Design the cover for a microcentrifuge rotor that runs at 15,000 rpm. Users want to see the tubes through it. Heights are from the top of the rotor's collar, on which it rests.

- Collar: Ø98 outside, Ø93 inside, edges rounded 0.6 mm. It centres the cover only roughly.
- Latch: a bush of Ø14 passes through the middle. Its Ø21 flange must lie at -11 on a flat face, with a Ø20 washer and nut beneath, clamping 1.5 to 3 mm.
- Knob: Ø15.5, top near the collar's height; gloved fingers need 20 mm all round it.
- Open tube caps lie underneath, so outside Ø70 nothing may hang more than 2.5 mm below the collar's top.
- Up to 80 N of pull at the latch.
- 20 autoclave cycles at 118 °C, washing with detergent.
- 1,000 a year, at a moderate price.

It has to be clear and survive 118 °C. Acrylic softens below that, so I use polysulfone. A thin, even, round shape needed 1,000 times a year suits injection moulding, with the gate in the middle hole, where reaming to Ø14.1 removes it. Annealing relieves moulding stress.

The wall is 2 mm, and the lip under the rim 1.4 mm. At the rim, speed alone would give a free ring 1,240 x 77² = 7 MPa, which is low for this plastic. A dish drops the middle by 13 mm to the latch's height. Its flat floor, about Ø30, carries flange and washer. The sides rise at 38°, so they leave the mould freely and give fingers room round the knob.

Outside the dish the cover runs nearly flat at collar height, which keeps the space over the caps free. A lip, Ø92.2 and 2 mm deep, drops inside the collar with 0.4 mm a side. It has 3° of draft.

The part in build123d (millimetres):

```python
"""Lid."""

from math import radians, tan
from build123d import *

BREAK = 0.3
LID_D, LID_WALL, LID_EDGE_R, DISH_D, DISH_DEPTH, DISH_SLOPE, DISH_R, CROWN_R = 98, 2, 1, 36, 11, 38, 8, 25
LIP_D, LIP_H, LIP_WALL, LIP_ROOT_R, LID_DRAFT = 92.2, 2, 1.4, 0.8, 3
LID_HOLE = 14.1


def slope(angle):
    return tan(radians(angle))


def section(corners):
    """A half section from its corners: (radius, z), or (radius, z, fillet)."""
    with BuildSketch(mode=Mode.PRIVATE) as sketch:
        Polygon(*[c[:2] for c in corners], align=None)
        for r, z, radius in (c for c in corners if len(c) == 3):
            fillet(sketch.vertices().sort_by_distance((r, z, 0))[0], radius)
    return sketch.sketch


CROWN_X = DISH_D / 2 + (DISH_DEPTH + LID_WALL) / slope(DISH_SLOPE)
WALL_SHIFT, LIP_TAPER = LID_WALL * slope(DISH_SLOPE / 2), LIP_H * slope(LID_DRAFT)
LID_TOP = [(DISH_D / 2, -DISH_DEPTH, DISH_R), (CROWN_X, LID_WALL, CROWN_R), (LID_D / 2 - LID_WALL * slope(LID_DRAFT), LID_WALL, LID_EDGE_R), (LID_D / 2, 0)]
LID_UNDER = [(LIP_D / 2, 0, LIP_ROOT_R), (LIP_D / 2 - LIP_TAPER, -LIP_H, BREAK), (LIP_D / 2 - LIP_WALL + LIP_TAPER, -LIP_H, BREAK),
             (LIP_D / 2 - LIP_WALL, 0, LIP_ROOT_R), (CROWN_X + WALL_SHIFT, 0, CROWN_R - LID_WALL),
             (DISH_D / 2 + WALL_SHIFT, -DISH_DEPTH - LID_WALL, DISH_R + LID_WALL), (0, -DISH_DEPTH - LID_WALL)]

with BuildPart() as lid:
    with BuildSketch(Plane.XZ):
        add(section([(0, -DISH_DEPTH), *LID_TOP, *LID_UNDER]))
    revolve(axis=Axis.Z)
    Hole(LID_HOLE / 2)

result = lid.part
```
